- For sea transport a shutter board is pushed into a slot above an air-intake louvre. This part covers the slot at other times.
- Datum: lower edge and middle of the slot, on the front face of the louvre frame.
- The slot is 895 mm wide and 32 mm high. Cover at least its upper half; a narrow gap at the foot is acceptable.
- Two M6 threads in the frame lie 60 mm above the datum, 392.5 mm either side of the middle. They take hand-turned wing fasteners with base plates 52 wide and 70 high.
- Frame bolts limit the room to 960 mm of width and 140 mm above the datum.
- The frame lies 15 mm behind the container's side; fasteners stand 8 mm high.
- Outdoors, removed by one person. 120 a year.

A flat plate does this job, so it is laser-cut from 3 mm S235 and painted, with no folds. With 8 mm fasteners on top it builds up 11 mm, leaving 4 mm to the side of the container.

It is 895 mm wide, like the slot, and 106 mm high. It starts 12 mm above the slot's lower edge, so it covers the upper 20 mm and leaves a strip open at the foot. The height comes from the fasteners: their 70 mm base plates reach from 25 to 95 mm above the datum, and the cover runs from 12 to 118, so they bear fully on it. Two 6.6 mm holes clear the M6 threads. At 2.2 kg it comes off in one hand, and the corners are rounded to 4 mm.

The part in OpenSCAD (millimetres):

```openscad
// Right slot cover. x = 0 is the middle of the slot. z is the height above the ground; the slot's lower edge is at z = 2460.
// y points into the container from the back of the louvre frame, whose front face is at y = -6.

$fn = 96;

RIGHT_DOOR_Y = 2900;
BROAD_PILLAR = 140;
RIGHT_LOUVRE_BAY = [1705, RIGHT_DOOR_Y - BROAD_PILLAR];
LOUVRE_T = 6;
FLAP_T = 3;
LOUVRE_RIM = 80;
FLAP_Z = [2472, 2578];
FLAP_R = 4;
FLAP_LATCH_Z = 2520;
FLAP_LATCH_IN = 135;
CLEAR_M6 = 6.6;

function span(bay) = bay[1] - bay[0];

wide = span(RIGHT_LOUVRE_BAY);

module rect(u0, u1, v0, v1, radius) {
    offset(r = radius)
        offset(delta = -radius)
            translate([u0, v0])
                square([u1 - u0, v1 - v0]);
}

module cover() {
    half = wide / 2 - LOUVRE_RIM;
    latch = wide / 2 - FLAP_LATCH_IN;

    translate([0, -LOUVRE_T, 0])
        rotate([90, 0, 0])
            linear_extrude(FLAP_T)
                difference() {
                    rect(-half, half, FLAP_Z[0], FLAP_Z[1], FLAP_R);
                    for (x = [-latch, latch])
                        translate([x, FLAP_LATCH_Z])
                            circle(d = CLEAR_M6);
                }
}

cover();
```
